Runs on an upright 20 x 20 V-slot tower and moves two rods. Datum: tower axis at mid-height of the carriage; x right as seen from the machine's centre, z up, "in" toward that centre.

- Wheels: three, 24 across and 11 wide, centred at in = 0, on M5 axles at (x, z) = (−20, 0), (20, 22.5), (20, −22.5). Their preload must be adjustable.
- Rod balls: 10 wide, at x = ±24.5, in 30.5, z = −18, M3 pins along x. The pair pulls up to 141 N.
- Belt: 6 wide, centred at in 25, rising at x = 6. Hold its two ends against 44 N; meshed together they are 2.0 thick. A sleeve crimped round both, 7.6 x 3.4 outside and 4 long, locks them and needs a face to bear on.
- Top of travel: lift a switch roller at x = −16, in 24, to z = 22.3, and meet a stop at z = 26, x = −13 to −10.

4,500 a year, indoors.

Axles, rod pins, belt and switch lie in three directions, which one bent sheet can serve: 1.5 mm steel, laser-cut, bent and powder coated.

The web fits between tower and belt, with its back at 13.5 mm in. Two lobes carry the right-hand axles. The left axle sits in a slot with 1.5 mm of travel, which sets the preload.

Two flanges turn inward. Their inner faces are 59 mm apart, which is 49 + 10, so the balls bear on them directly.

The right flange has two slits round a 6 mm tongue. The belt's meshed ends go out through one and back through the other. At 1.9 mm, less the coating, the slits squeeze the 2.0 mm belt, and their flared mouths let it be pushed in edgewise. The squeeze only keeps the belt in place: the 44 N is taken by the crimped sleeve, which bears on the flange's outer face, 0.8 mm above and below the upper slit. Two 3 mm holes in the web take clinched studs that lead the belt to the slits.

A tab bent from the left flange lifts the roller. The web's top edge, at z = 26, meets the stop.

The part in build123d (millimetres):

```python
"""Carriage. The web's back lies on z = 0, y is up, and the flanges rise toward the machine's axis.
BELT_Y, CARRIAGE_BACK, FLANGE_EDGE, FLAG_Y and CARRIAGE_BALL_Y are measured outward from the machine's axis; the tower's axis lies at 155."""

from build123d import *

STEEL = 1.5
BEND_R = 1
PLAY = 0.2  # at each edge of the belt in its slits
M5_CLEAR = 5.3
M3_CLOSE = 3.2
BELT_Y = 130
BELT_W = 6
CARRIAGE_BACK, CARRIAGE_W, CARRIAGE_H = 141.5, 62, 52
FLANGE_H, FLANGE_EDGE = 44, 119.5
AXLE_X, AXLE_Z, PRELOAD_SLOT = 20, 22.5, 1.5
BELT_PIN_X = 5.5
BELT_PIN_Z = (13, -8)
BELT_PIN_D = 3
NOTCH_Z, NOTCH_MOUTH, TONGUE, TONGUE_TIP = 7.5, 15, 6, 3.5
BELT_SLIT = 1.9  # 1.78 when coated, which squeezes the two meshed ends by a tenth
FLAG_Y, FLAG_TOP, FLAG_TIP, FLAG_PAD, RELIEF = (130.5, 137), 22.3, -13, (7, 3), 1.5  # meets the home switch's roller
FLAG_ROOT = FLAG_TOP - STEEL - BEND_R
CARRIAGE_BALL_Y, CARRIAGE_BALL_Z = 124.5, -18
CARRIAGE_FLAT = CARRIAGE_W / 2 - STEEL - BEND_R  # where the web ends
FLANGE_ROOT = CARRIAGE_BACK - STEEL - BEND_R
AXLES = [(-AXLE_X, 0), (AXLE_X, AXLE_Z), (AXLE_X, -AXLE_Z)]


def bend_section():
    """A right-angled bend about the origin, in the quarter of +x and +y."""
    with BuildSketch() as section:
        Circle(BEND_R + STEEL)
        Circle(BEND_R, mode=Mode.SUBTRACT)
        Rectangle(2 * STEEL + BEND_R, 2 * STEEL + BEND_R, align=Align.MIN, mode=Mode.INTERSECT)
    return section.sketch


def carriage_web():
    with BuildSketch() as web:
        Rectangle(2 * CARRIAGE_FLAT, CARRIAGE_H)
        with Locations((AXLE_X, 0)):
            SlotCenterToCenter(2 * AXLE_Z, 2 * (CARRIAGE_FLAT - AXLE_X), rotation=90)
        with Locations(*AXLES[1:]):
            Circle(M5_CLEAR / 2, mode=Mode.SUBTRACT)
        with Locations(AXLES[0]):
            SlotCenterToCenter(PRELOAD_SLOT, M5_CLEAR, mode=Mode.SUBTRACT)  # sets the wheels' preload
        with Locations(*[(BELT_PIN_X, z) for z in BELT_PIN_Z]):
            Circle(BELT_PIN_D / 2, mode=Mode.SUBTRACT)  # for self-clinching studs
    return web.sketch


def carriage_flange():
    """x runs from the bend toward the machine's axis."""
    with BuildSketch() as flange:
        Rectangle(FLANGE_ROOT - FLANGE_EDGE, FLANGE_H, align=(Align.MIN, Align.CENTER))
        fillet(flange.vertices().group_by(Axis.X)[-1], 2)
        with Locations((FLANGE_ROOT - CARRIAGE_BALL_Y, CARRIAGE_BALL_Z)):
            Circle(M3_CLOSE / 2, mode=Mode.SUBTRACT)
    return flange.sketch


def belt_flange():
    """The right flange: a tongue between two slits, whose mouths flare so that the belt's ends can be pushed in edgewise."""
    depth, middle = FLANGE_ROOT - FLANGE_EDGE, FLANGE_ROOT - BELT_Y
    root, waist = middle - BELT_W / 2 - PLAY, middle + BELT_W / 2 + PLAY
    with BuildSketch() as flange:
        add(carriage_flange())
        with Locations((0, NOTCH_Z)):
            half = [(root, TONGUE / 2 + BELT_SLIT), (waist, TONGUE / 2 + BELT_SLIT), (waist + 3, NOTCH_MOUTH / 2), (depth, NOTCH_MOUTH / 2)]
            Polygon(*[(x, -y) for x, y in half], *reversed(half), align=None, mode=Mode.SUBTRACT)
            half = [(root, TONGUE / 2), (waist, TONGUE / 2), (depth, TONGUE_TIP / 2)]
            Polygon(*[(x, -y) for x, y in half], *reversed(half), align=None)
        fillet([v for v in flange.vertices() if v.X > waist - PLAY and abs(v.Y - NOTCH_Z) < NOTCH_MOUTH / 2 + PLAY], 1.5)
        fillet([v for v in flange.vertices() if abs(v.X - root) < PLAY], 0.3)
    return flange.sketch


def flag_flange():
    """The left flange: its top is cut back to the root of the flag."""
    outer, inner = (FLANGE_ROOT - y for y in reversed(FLAG_Y))
    with BuildSketch() as flange:
        add(carriage_flange())
        with Locations((0, FLAG_ROOT - RELIEF)):
            Rectangle(inner + RELIEF, FLANGE_H, align=Align.MIN, mode=Mode.SUBTRACT)
        with Locations((outer, FLAG_ROOT - RELIEF)):
            Rectangle(inner - outer, RELIEF, align=Align.MIN)
    return flange.sketch


def carriage_flag():
    """x runs from its bend toward the middle of the carriage. Its arm lets the rod end pass, and its pad lies under the roller."""
    length, width = CARRIAGE_FLAT + FLAG_TIP, FLAG_Y[1] - FLAG_Y[0]
    with BuildSketch() as flag:
        Rectangle(length, width, align=(Align.MIN, Align.CENTER))
        with Locations((length, -width / 2)):
            Rectangle(*FLAG_PAD, align=Align.MAX)
        fillet([v for v in flag.vertices() if v.X > 1], 0.8)
    return flag.sketch


with BuildPart() as carriage:
    extrude(carriage_web(), STEEL)
    for side, flange, top in ((-1, flag_flange(), FLAG_ROOT - RELIEF), (1, belt_flange(), FLANGE_H / 2)):
        bend = Plane((side * CARRIAGE_FLAT, (top - FLANGE_H / 2) / 2, STEEL + BEND_R), x_dir=(side, 0, 0), z_dir=(0, side, 0))
        extrude(bend * bend_section(), (top + FLANGE_H / 2) / 2, both=True)
        wall = Plane((side * (CARRIAGE_W - STEEL) / 2, 0, STEEL + BEND_R), x_dir=(0, 0, 1), z_dir=(-1, 0, 0))
        extrude(wall * flange, STEEL / 2, both=True)
    middle = CARRIAGE_BACK - sum(FLAG_Y) / 2
    extrude(Plane((-CARRIAGE_FLAT, FLAG_ROOT, middle), x_dir=(0, 1, 0), z_dir=(0, 0, 1)) * bend_section(), (FLAG_Y[1] - FLAG_Y[0]) / 2, both=True)
    extrude(Plane((-CARRIAGE_FLAT, FLAG_TOP - STEEL / 2, middle), x_dir=(1, 0, 0), z_dir=(0, 1, 0)) * carriage_flag(), STEEL / 2, both=True)

result = carriage.part
```
